- Holds a voice coil's magnet unit with its axis horizontal, above a base plate.
- Magnet unit: 40 mm wide, 22 mm long, 140 g, with an M5 thread 7 mm deep in its flat foot face. Its axis is 36.5 mm above the datum, the floor of a channel in the plate.
- The channel is 40.1 mm wide, 1 mm deep and runs along the magnet's axis. During assembly magnet and bracket slide 11 mm along it together, to bring the magnet over its coil.
- Two M4 screws then come up through the plate and reach 6.2 mm above the datum. They stand 14 mm in front of the magnet's foot face, 12 mm to each side of the axis.
- A moving table passes 57.5 mm above the datum at its lowest.
- Force: 2 N along the axis, up to 200 Hz, without resonance in that range.
- 800 a year.

An L shape with its foot under the magnet suits the screws, which lie in front of the magnet's face. Stock angle in aluminium 6063-T6, 50 x 30 x 6 mm, gives it without a tool. It is sawn and faced to 40 mm wide, so that the channel guides it as it slides and keeps it square.

The upright leg is 50 mm high, 7.5 mm below the table. A countersunk M5 hole, 36.5 mm up, takes the magnet's screw from behind with its head flush. An M5 x 12 screw enters the magnet unit by 6 mm.

The foot has two M4 threads, 20 mm from the heel. Its 6 mm thickness gives them 6 mm of length.

The leg bends over 30.5 mm: 3EI/L³ = 3 x 69,000 x 720/28,400 = 5,250 N/mm. With 140 g that is nearly 1 kHz for the leg alone. The foot, bending over the 14 mm to its screws, lowers this to roughly 565 Hz, still well above 200 Hz.

CAD program (OpenSCAD, mm):

```openscad
// Angle bracket.

$fn = 96;

HEIGHT = 90;
TOP_T = 12;
BASE_T = 10;
CARRIER_T = 8;
FOOT_H = 3;
FLOOR = FOOT_H + BASE_T;
CARRIER_TOP = HEIGHT - TOP_T;
CEILING = CARRIER_TOP - CARRIER_T;
CHANNEL_DEPTH = 1;
SENSOR_W = 45;
ANGLE_H = 50;
ANGLE_FOOT = 30;
ANGLE_T = 6;
ANGLE_W = 40;
ANGLE_HOLES = [[20, -12], [20, 12]];
CHANNEL_Z = FLOOR - CHANNEL_DEPTH;
LYING_Z = CEILING + CHANNEL_DEPTH - SENSOR_W / 2;
CLEAR = 5.5;  // clearance hole for M5
COUNTERSINK = 2.24;  // head diameter / screw diameter
ANGLE_AXIS = [0, 0, LYING_Z - CHANNEL_Z];
eps = 0.01;

// 90 degree countersink with its mouth at z = 0, going up along +z
module countersink_hole(r, sink_r, depth) {
    translate([0, 0, -eps]) {
        cylinder(h = depth + 2 * eps, r = r);
        cylinder(h = sink_r + eps, r1 = sink_r + eps, r2 = 0);
    }
}

difference() {
    rotate([90, 0, 0])
        linear_extrude(height = ANGLE_W, center = true)
            union() {
                square([ANGLE_FOOT, ANGLE_T]);
                square([ANGLE_T, ANGLE_H]);
            }

    for (p = ANGLE_HOLES)
        translate([p[0], p[1], -eps])
            cylinder(h = ANGLE_T + 2 * eps, d = 4);

    translate(ANGLE_AXIS)
        rotate([0, 90, 0])
            countersink_hole(CLEAR / 2, COUNTERSINK * 5 / 2, ANGLE_T);
}
```
